Needed: 12 a year of a short arm that holds a line-scan camera out over a rail, on a measuring trolley whose frame is 45 × 45 slotted profile (slot 10).

- Datum: the outer face of a lengthwise frame profile. The arm butts against it at right angles, on a screw whose head sits in that profile's slot and whose M12 thread enters the arm's centre. A key reaches the head from behind.
- Camera bracket: flat on the arm's front face, with two M8 screws at mid-height, nominally 46.5 and 102.5 mm from the datum.
- The camera must shift ±5 mm along the arm to be centred on the rail.
- Outer end: closed by a 45 × 45 plastic cap, whose ribbed pin is pressed 12 mm into the plain 10.2 mm core.
- Load: camera and bracket, 1.6 kg, counted double for rail joints; centre 75 mm out and 80 mm in front of the arm's axis.
- Outdoors, with vibration.

Sideways adjustment calls for a slot, and the frame's own profile already has one. The arm is therefore a 119.5 mm length of 45 × 45 profile in 6063-T6, sawn square. Its core is tapped M12, 24 deep, at the frame end only.

The bracket's screws go into nuts in the front slot. A nut goes in with its 19.5 mm length along the slot, and is then turned a quarter. The outer one normally sits at 102.5. Put in 5 mm further out it reaches to 117, still inside the profile.

The doubled load is 31 N. At 80 mm from the axis it tries to twist the arm on its single screw with 2.5 N·m. A clamp force of 5 kN, with friction of 0.15 at about 15 mm radius, resists 11 N·m. The joint relies on that friction, so the screw must be properly tightened.

CAD program (build123d, mm):

```python
"""Camera arm, drawn upright: its frame end lies on z = 0, the brief's datum, and z runs outward along it."""

from collections import namedtuple
from build123d import *

REAR_Y = 612
BEAM_W = 110
METRE_GAUGE = 217.5
WEB_X = 654
WEB_T = 12
WEB_MID = WEB_X - WEB_T / 2
HOOD_SCREWS = (250, 332.5, 415)
HITCH_Y = -758
HITCH_T = 8
HANGER_Y = 35
P, P_SLOT, P_LIP, P_CORE, P_FLOOR, KEY_HOLE = 45, 10.2, 4.5, 10.2, 10, 7.5
BULKHEAD_Y, BULKHEAD_T = -592, 6
SPINE = (170, 500.5)
MEMBER_L = REAR_Y - BEAM_W / 2 - BULKHEAD_Y
ARM_X = 800
ARM_Y = -248.5
TIE_END = 275
CAMERA = (745, -20)
CAMERA_ARM_X = 790
BRACKET_T = 8
CAMERA_PAD = 50
CAMERA_ARM_Y = CAMERA[1] + CAMERA_PAD + BRACKET_T + P / 2
HANGER_L = 55
LIGHT_ARM_Y = 172.5
LIGHT_X = 620
LIGHT_L = 250
POST_X = 137.5
POST_Y = -757.5
POST_Z = (658, 1305)
HINGE = (-649, 705)
FOOT_L = 113
CLEAR = {3: 3.4, 4: 4.5, 5: 5.5, 6: 6.6, 8: 9, 12: 13}
EAST = (1, 0, 0)
AFT = (0, 1, 0)
UP = (0, 0, 1)
LOW = (Align.CENTER, Align.CENTER, Align.MIN)
Drilled = namedtuple("Drilled", "at along d depth tap tap_depth pitch countersink ream", defaults=[None] * 5)


def spot(at, up=UP, x=None):
    return Plane(origin=at, x_dir=x, z_dir=up).location


def both(half):
    """A right half outline, and its mirror image."""
    return half + [(-x, y) for x, y in reversed(half)]


def plain(d, length, along, spots):
    return [Drilled(at, along, d, length + 3) for at in spots]


def drill(holes):
    """Cuts the holes of a table from the piece that is being built."""
    cutters = []
    for h in holes:
        r = (h.ream or h.d) / 2
        mouth = [(h.tap / 2, 0), (h.tap / 2, h.tap_depth), (r, h.tap_depth)] if h.tap else [(h.countersink / 2, 0), (r, h.countersink / 2 - r)] if h.countersink else [(r, 0)]
        cutters.append(spot(h.at, h.along) * turned([(0, 0), *mouth, (r, h.depth), (0, h.depth + 0.6 * r)]))
    add(cutters, mode=Mode.SUBTRACT)


def turned(section):
    """A solid of revolution about z, from (radius, z) corners."""
    with BuildPart() as body:
        with BuildSketch(Plane.XZ):
            Polygon(*section, align=None)
        revolve(axis=Axis.Z)
    return body.part


def rod(d, z0, z1, mode=Mode.ADD):
    with Locations((0, 0, z0)):
        Cylinder(d / 2, z1 - z0, align=LOW, mode=mode)


def profile_section():
    half_slot = [(P_SLOT / 2, P / 2 + 1), (P_SLOT / 2, P / 2 - P_LIP), (6.8, P / 2 - P_LIP), (6.8, 21), (12.8, 21), (12.8, 14.3), (8.5, P_FLOOR)]
    with BuildSketch() as section:
        RectangleRounded(P, P, 3)
        with PolarLocations(0, 4):
            Polygon(*both(half_slot[::-1]), align=None, mode=Mode.SUBTRACT)
        with GridLocations(35.4, 35.4, 2, 2):
            RectangleRounded(6.8, 6.8, 1.4, mode=Mode.SUBTRACT)
        with PolarLocations(9.5, 4, 45):
            Circle(2.2, mode=Mode.SUBTRACT)
        Circle(P_CORE / 2, mode=Mode.SUBTRACT)
    return section.sketch


CORE_D = 12
CORE_THREAD = 24
Bar = namedtuple("Bar", "length ends holes")  # tapped ends, and cross holes as (diameter, z, way in); a key reaches a butt joint's screw through KEY_HOLE
TIE_Y = ARM_Y + P / 2
BARS = {
    "Long member": Bar(MEMBER_L, (0, 1), []),
    "Tie bar": Bar(BULKHEAD_Y - BULKHEAD_T - HITCH_Y - HITCH_T, (0, 1), [(KEY_HOLE, HANGER_Y, AFT)]),
    "Cross arm": Bar(2 * ARM_X, (), [(d, ARM_X + s * x, way) for s in (-1, 1) for d, x, way in ((CLEAR[6], SPINE[0], AFT), (KEY_HOLE, WEB_MID, EAST), (KEY_HOLE, WEB_MID - METRE_GAUGE, EAST))]),
    "Sensor tie": Bar(TIE_END - TIE_Y, (0,), [(KEY_HOLE, CAMERA_ARM_Y - TIE_Y, EAST), (KEY_HOLE, LIGHT_ARM_Y - TIE_Y, AFT), (CLEAR[6], HOOD_SCREWS[0] - TIE_Y, AFT)]),
    "Camera arm": Bar(CAMERA_ARM_X - WEB_MID - P / 2, (0,), []),
    "Hanger": Bar(HANGER_L, (0, 1), []),
    "Light arm": Bar(LIGHT_L, (0, 1), [(KEY_HOLE, WEB_MID - LIGHT_X, AFT)]),
    "Mast post": Bar(POST_Z[1] - POST_Z[0], (1,), [(KEY_HOLE, HINGE[1] - POST_Z[0], AFT)]),
    "Mast foot": Bar(FOOT_L, (0,), [(8.1, HINGE[0] - POST_Y - P / 2, EAST)]),
    "Crossbar": Bar(2 * POST_X - P, (), [])}


def cross_holes(bar):
    return [h for d, z, way in bar.holes for h in plain(d, P, way, [(-way[0] * P / 2, -way[1] * P / 2, z)])]


name = "Camera arm"

bar = BARS[name]
with BuildPart() as profile:
    extrude(profile_section(), bar.length, dir=UP)
    for end in bar.ends:
        rod(CORE_D, end * (bar.length - CORE_THREAD), end * (bar.length - CORE_THREAD) + CORE_THREAD, Mode.SUBTRACT)
    if bar.holes:
        drill(cross_holes(bar))

result = profile.part
```
